- Sits between the lift arm of a touchscreen and the screen's tilting bracket.
- Datum: the part's centre, where the tilt axis (x) crosses the lift arm's pivot (z, toward the screen).
- Lift arm: behind, with a 26 mm friction disc on its face at z = -12.7. An 8 mm shoulder screw with an M6 end comes from there and enters the part by 6.3 mm before its thread begins.
- A 6 mm pin at (12.6, -10.6), parallel to z, belongs to a parallel link that keeps this part level.
- Bracket: two ears 104 mm apart inside, each on a friction disc 1.5 mm thick. Their shoulder screws, also 8 mm with M6 ends, enter by 6 mm. The bracket's back lies 26 mm from the tilt axis and swings about x from -94.5° to 26°; at 0° it is parallel to the part's front.
- Each pivot is pressed with 850 N. The screen weighs 1.4 kg.
- 120 a year.

Ears 104 mm apart, less two discs, make the part 101 mm long. The rest is a matter of picking a bar: 31.75 by 25.4 mm is a stock section in 6061, so only the ends are sawn. Its height covers the 26 mm disc at the back, and its corners lie 20.3 mm from the tilt axis, so the bracket swings past them with 5.7 mm to spare.

The mill then makes the three screw seats and the pin's hole. Each seat is an 8 mm pilot bore with an M6 thread behind it. The screw stops on its shoulder, so the springs set the 850 N and not the hand that tightens it. The end threads stop 29.5 mm from the middle, well clear of the pin.

The pin's hole goes right through and is 0.02 mm under size, so the pin is held by its press fit alone.

CAD program (build123d, mm):

```python
"""Level bar. Behind the screen."""

import math
from build123d import *

def post(radius, z0, z1, x=0, y=0):
    """A cylinder along z."""
    return Solid.make_cylinder(radius, z1 - z0, Plane((x, y, z0)))


TIGHT = 0.02  # on the diameter of a dowel's hole


def polar(radius, angle, z=0):
    return (radius * math.cos(math.radians(angle)), radius * math.sin(math.radians(angle)), z)


def holes(diameter, spots, z0, z1):
    """Cuts holes along z from z0 to z1 into the part in hand."""
    with Locations(*[(p[0], p[1], (z0 + z1) / 2) for p in spots]):
        Cylinder(diameter / 2, abs(z1 - z0), mode=Mode.SUBTRACT)


DISC = 1.5
STACK = 6.2
PIN = 6
PIN_R = 16.5
LEVEL_SCREW = 40
TILT_SCREW = 16
LIFT_THICK = 26
LINK_PIN_ANGLE = -40
LINK_PIN = polar(PIN_R, LINK_PIN_ANGLE)
LEVEL_WIDTH = 101
LEVEL_HEIGHT = 31.75
LEVEL_SIZE = 25.4
BRACKET = 2.28


def pivot_seat(place, depth, thread_depth=15):
    """Cuts a shoulder screw's pilot bore and tapped hole, along the place's z."""
    add([place * post(4, 0, depth), place * post(3, 0, depth + thread_depth)], mode=Mode.SUBTRACT)


with BuildPart() as part:
    Box(LEVEL_WIDTH, LEVEL_HEIGHT, LEVEL_SIZE)
    pivot_seat(Pos(0, 0, -LEVEL_SIZE / 2), LEVEL_SCREW - STACK - LIFT_THICK - DISC, LEVEL_SIZE)
    holes(PIN - TIGHT, [LINK_PIN], -LEVEL_SIZE / 2, LEVEL_SIZE / 2)
    for side in (1, -1):
        pivot_seat(Pos(side * LEVEL_WIDTH / 2, 0, 0) * Rot(0, -side * 90, 0), TILT_SCREW - STACK - BRACKET - DISC)

result = part.part
```
